Below each door of a two-chamber oven, a visible cross-member closes the front and covers a fill of insulation. It fits between two posts whose inner faces are 540 mm apart and whose inner edges lie 5 mm behind the oven's front plane. Depths are from that plane, heights from the underside of the frame's lintel. The lintel starts 12 mm deep, and rivets go up into it at 19 mm depth, ±208 mm from centre. A wall behind the insulation stands 34 mm deep and 44 mm high, where it bends back with a 4 mm outside radius. The shut door's lower edge is a 2 mm radius centred 34.3 mm deep and 48.7 mm high; as the door opens it swings back and up about a hinge 23.3 mm deep and 73.5 mm high, must never touch, and should leave little gap for heat. Flour and wet cloths reach the part daily. The yearly need is 600.

It is seen and wiped every day, so I choose 1 mm 430 stainless, laser-cut from filmed sheet and folded. Three flats do the work.

The front face is 33 mm high and lies 5 mm back, flush with the posts' inner edges, to which the ends are welded. The lower return tucks under the lintel, reaches back to 26 mm depth and has two 4.2 mm rivet holes.

The top slopes up 14.5 mm over a run of 33 mm. It passes over the wall behind the insulation and ends 4 mm beyond its face. The slope follows from the door: it brings the sheet to 1.5 mm below the door's rounded edge, which keeps the heat gap small without a rubbing seal. On opening, that edge sets off parallel to the slope and then climbs away from it, so the gap only grows.

The part in CadQuery (millimetres):

```python
"""Sill. y is the depth from the oven's front plane; z = 0 is the corner between front face and top, 32 mm above the lintel's underside."""

import math

import cadquery as cq

SKIN = 1
FACE_DROP = 5
RETURN = 26
OPEN = 270
SILL_FACE = 33
SILL_DEEP, SILL_RISE = 38, 14.5  # its top rises to just under the shut door's heel
RIVET_HOLE, RIVET_X, RIVET_Y = 4.2, 208, 19

slope = math.atan2(SILL_RISE, SILL_DEEP - FACE_DROP)
sin, cos = math.sin(slope), math.cos(slope)

outline = [(SILL_DEEP, SILL_RISE), (FACE_DROP, 0), (FACE_DROP, -SILL_FACE), (RETURN, -SILL_FACE)]
back = [
    (SILL_DEEP + SKIN * sin, SILL_RISE - SKIN * cos),
    (FACE_DROP + SKIN, -SKIN * cos / (1 + sin)),
    (FACE_DROP + SKIN, SKIN - SILL_FACE),
    (RETURN, SKIN - SILL_FACE),
]

# the folded sheet, its bends rounded inside and then outside
sill = (
    cq.Workplane("YZ", origin=(-OPEN, 0, 0))
    .polyline(outline + back[::-1])
    .close()
    .extrude(2 * OPEN)
    .edges("|X")
    .filter(lambda e: abs(e.Center().y - FACE_DROP - SKIN) < 0.01)
    .fillet(SKIN)
    .edges("|X")
    .filter(lambda e: abs(e.Center().y - FACE_DROP) < 0.01)
    .fillet(2 * SKIN)
)

# rivet holes through the return
rivet_holes = (
    cq.Workplane("XY", origin=(0, RIVET_Y, -SILL_FACE))
    .pushPoints([(-RIVET_X, 0), (RIVET_X, 0)])
    .circle(RIVET_HOLE / 2)
    .extrude(5, both=True)
)

result = sill.cut(rivet_holes)
```
